A drone's flight controller board needs the lower half of its case. Take the middle of the case's underside as the origin. The board is 30 x 42 x 1.6 mm, with its underside at 3.2 mm height. It has 2 mm holes at (-12, 18) and (12, -2.5) mm, and pins project 0.8 mm below it.

The upper half is 33 x 45 mm, with 2 mm corners and its rim at 4 mm height. Two 1.7 x 6 mm screws, with heads 3.2 mm across and 1.4 mm high, go up through this part and the board into the upper half; they must clamp the board firmly. A 28 x 28 mm foam pad sticks the underside to the aircraft, so that face must stay flat. There is steady vibration. The need is 3,000 a year.

A shallow tray is enough, moulded in tough polycarbonate with 1.3 mm walls. It follows the upper half's 33 x 45 mm outline, and its room leaves about 0.2 mm round the board.

The rim stops at 3.75 mm, 0.25 mm short of the other half. The two rims never meet, so the screws always clamp the board and not the case.

Two bosses carry the board at the screws, and three small posts support it at the other corners. All end at 3.2 mm. That leaves 1.9 mm above the floor, which clears the 0.8 mm pins.

The screw heads sit in recesses 2.2 mm deep, so they stay 0.8 mm below the surface. The foam pad covers one of them and still lies flat. One millimetre of plastic remains between head and board. The walls have 1 degree of draft, and every hole runs vertically, so the mould opens straight.

CAD program (build123d, mm):

```python
"""Case base."""

import functools
from math import radians, tan
from build123d import *

DRAFT = 1
LEAN = tan(radians(DRAFT))
CASE_W, CASE_L, CASE_WALL, CASE_ROUND, CASE_FILLET, CASE_SPLIT = 33, 45, 1.3, 2, 0.4, 4
CASE_SEAM = 0.25
FC_BOARD_Z = 3.2
FC_SCREWS, FC_POSTS = ((-12, 18), (12, -2.5)), ((12, 19), (-13.6, -18.5), (13.6, -18.5))
CASE_SCREW_Z = 2.2
CASE_SCREW_HOLE = 2
CASE_BOSS_D = 3.8
UP = (Align.CENTER, Align.CENTER, Align.MIN)


def case_section(z, inset=0):
    """The case's outline at a height; both halves lean in from the split."""
    inset += abs(z - CASE_SPLIT) * LEAN
    return RectangleRounded(CASE_W - 2 * inset, CASE_L - 2 * inset, CASE_ROUND - inset, mode=Mode.PRIVATE)


@functools.cache
def make_case_base():
    floor, room = case_section(0), case_section(CASE_WALL, CASE_WALL)
    with BuildPart() as base:
        with BuildSketch():
            add(floor)
        extrude(amount=CASE_SPLIT - CASE_SEAM, taper=-DRAFT)
        chamfer(base.edges().group_by(Axis.Z)[0], 0.5)
        with BuildSketch(Plane.XY.offset(CASE_WALL)):
            add(room)
        extrude(amount=CASE_SPLIT, taper=-DRAFT, mode=Mode.SUBTRACT)
        fillet(base.edges().filter_by_position(Axis.Z, CASE_WALL - 0.01, CASE_WALL + 0.01), CASE_FILLET)
        with Locations(*((x, y, CASE_WALL) for x, y in FC_POSTS)):
            Cone(0.8, 0.7, FC_BOARD_Z - CASE_WALL, align=UP)
        with Locations(*FC_SCREWS):
            with Locations((0, 0, CASE_WALL)):
                Cone(CASE_BOSS_D / 2 + 1.3, CASE_BOSS_D / 2 + 0.4, FC_BOARD_Z - CASE_WALL, align=UP)
            Cone(CASE_BOSS_D / 2, CASE_BOSS_D / 2 - 0.1, CASE_SCREW_Z, align=UP, mode=Mode.SUBTRACT)
            Hole(CASE_SCREW_HOLE / 2)
    return base.part


result = make_case_base()
```
